- Pushes and pulls between a wiper crank and the lever of one spindle.
- Ball centres: 485 mm apart, both in one plane, on 16 mm balls.
- At each end an acetal socket, 26 mm in outside diameter, is moulded onto this piece. It must be held against turning and pulling out, and be backed by metal from the ball's mid-plane upward.
- Load: 2 kN, push or pull, when a blade is frozen; far less in wiping, with a push and a pull up to 48 times a minute.
- The distance between the balls sets the wiper's sweep and must repeat from piece to piece.
- Rain, salt and grit.
- Volume: 30,000 a year.

Push is the danger. A flat strip 32 mm wide and 2 mm thick would buckle at 0.19 kN over this length. Pressed into a channel 14.5 mm deep and about 18 mm across its open side, the same sheet has about 1,300 mm⁴, good for 11 kN. The flat ends lower that, to be tested. The channel's centroid lies within 2 mm of the balls' plane, so the push hardly bends it.

The material is S355 strip, blanked, formed and coated with zinc flake. The channel is open below and its walls lean 15°, so it leaves the tool freely.

The ends stay flat and 32 mm wide. Each has a 22 mm eye with four dovetails, which the acetal fills and shrinks onto. Both eyes are pierced in one stroke, which fixes their distance. Beside a dovetail 3.5 mm of metal remains: 1,000 N / 7 mm² is 143 MPa before any notch effect, so a frozen blade may yield it locally.

CAD program (FreeCAD, mm):

```python
"""Long link."""

from math import radians, sin, tan
import FreeCAD as App
import Part
from FreeCAD import Vector

LONG_LINK = 485
EYE_D, KEY_NECK, KEY_W, KEY_TO = 22, 3, 5.2, 12.2  # four dovetails, on which the socket shrinks tight
LINK_T, LINK_W, LINK_WAIST, LINK_FLAT, LINK_TAPER = 2, 32, 20, 86, 14
RIDGE_FROM, RIDGE_W, RIDGE_H, RIDGE_LEAN, CHANNEL_DEPTH = 23, 7.2, 5.5, 15, 7


def edges_within(shape, low, high):
    """The edges whose centre lies in the box from low to high."""
    box = App.BoundBox(*low, *high)
    return [edge for edge in shape.Edges if box.isInside(edge.CenterOfMass)]


def rounded_rect(x0, x1, width, corner, z):
    x0, x1, y = x0 + corner, x1 - corner, width / 2 - corner
    arcs = [
        Part.makeCircle(corner, Vector(cx, cy, z), Vector(0, 0, 1), 90 * i, 90 * i + 90)
        for i, (cx, cy) in enumerate([(x1, y), (x0, y), (x0, -y), (x1, -y)])
    ]
    edges = []
    for i, arc in enumerate(arcs):
        start = arcs[i - 1].valueAt(arcs[i - 1].LastParameter)
        edges += [Part.makeLine(start, arc.valueAt(arc.FirstParameter)), arc]
    return Part.Wire(edges)


def emboss(x0, x1, width, corner, top, depth, lean, radius, skin):
    """A pressed rise with a flat top, leaning sides and a round edge, grown by skin all over."""
    spread = (skin / sin(radians(lean)) + depth - skin) * tan(radians(lean))
    top_spread = spread - depth * tan(radians(lean))
    z = top + skin
    foot, crest = [
        rounded_rect(x0 - s, x1 + s, width + 2 * s, corner + s, level)
        for s, level in ((spread, z - depth), (top_spread, z))
    ]
    rise = Part.makeLoft([foot, crest], True, True)
    return rise.makeFillet(radius + skin, [edge for edge in rise.Edges if edge.CenterOfMass.z > z - 0.01])


def link_form(length, skin):
    rest, ramp_end = LINK_T - skin, LINK_FLAT + LINK_TAPER + 4
    lean = radians(55)
    floor = -CHANNEL_DEPTH - 4 - rest
    ramp_foot = ramp_end - (rest / sin(lean) - rest) * tan(lean)
    ramp_top = ramp_foot - (skin - floor) * tan(lean)
    profile = [
        (-LINK_W, -20),
        (-LINK_W, skin),
        (ramp_top, skin),
        (ramp_foot, floor),  # the flanges fold down into walls
        (length - ramp_foot, floor),
        (length - ramp_top, skin),
        (length + LINK_W, skin),
        (length + LINK_W, -20),
        (-LINK_W, -20),
    ]
    form = Part.Face(Part.makePolygon([Vector(x, -25, z) for x, z in profile])).extrude(Vector(0, 50, 0))
    form = form.makeFillet(4 + rest, edges_within(form, (0, -1, floor - 1), (length, 1, floor + 1)))
    form = form.makeFillet(4 + skin, edges_within(form, (0, -1, skin - 0.1), (length, 1, skin + 0.1)))
    form = form.fuse(
        emboss(RIDGE_FROM, length - RIDGE_FROM, RIDGE_W, 3.5, RIDGE_H, 22, RIDGE_LEAN, 4, skin)
    )
    # the foot of the ridge, all the way round
    return form.makeFillet(1 + rest, edges_within(form, (0, -12, -19), (length, 12, skin + 0.1)))


def link_eye(height):
    axis = Vector(0, 0, 1)
    # turned so that the seam lies inside a key
    eye = Part.makeCylinder(EYE_D / 2, height, Vector(0, 0, -CHANNEL_DEPTH)).rotated(Vector(), axis, 45)
    key = Part.Face(Part.makePolygon([
        Vector(x, y, -CHANNEL_DEPTH)
        for x, y in [
            (EYE_D / 2 - 0.5, -KEY_NECK / 2),
            (KEY_TO, -KEY_W / 2),
            (KEY_TO, KEY_W / 2),
            (EYE_D / 2 - 0.5, KEY_NECK / 2),
            (EYE_D / 2 - 0.5, -KEY_NECK / 2),
        ]
    ])).extrude(Vector(0, 0, height))
    eye = eye.multiFuse([key.rotated(Vector(), axis, angle) for angle in (45, 135, 225, 315)]).removeSplitter()
    return eye.makeFillet(0.3, [edge for edge in eye.Edges if edge.BoundBox.ZLength > 1])


length = LONG_LINK
height = CHANNEL_DEPTH + 2 * RIDGE_H

eye = link_eye(height)


def at(x, y):
    return Vector(x, y, -CHANNEL_DEPTH)


side = [
    at(0, -LINK_W / 2),
    at(LINK_FLAT, -LINK_W / 2),
    at(LINK_FLAT + LINK_TAPER, -LINK_WAIST / 2),
    at(length - LINK_FLAT - LINK_TAPER, -LINK_WAIST / 2),
    at(length - LINK_FLAT, -LINK_W / 2),
    at(length, -LINK_W / 2),
]
other_side = [at(p.x, -p.y) for p in reversed(side)]
outline = Part.Wire(
    Part.makePolygon(side).Edges
    + [Part.Arc(side[-1], at(length + LINK_W / 2, 0), other_side[0]).toShape()]
    + Part.makePolygon(other_side).Edges
    + [Part.Arc(other_side[-1], at(-LINK_W / 2, 0), side[0]).toShape()]
)
channel = (
    Part.Face(outline)
    .extrude(Vector(0, 0, height))
    .cut(eye)
    .cut(eye.translated(Vector(length, 0, 0)))
    .common(link_form(length, LINK_T))
    .cut(link_form(length, 0))
    .removeSplitter()
)

result = channel
Part.show(result)
```
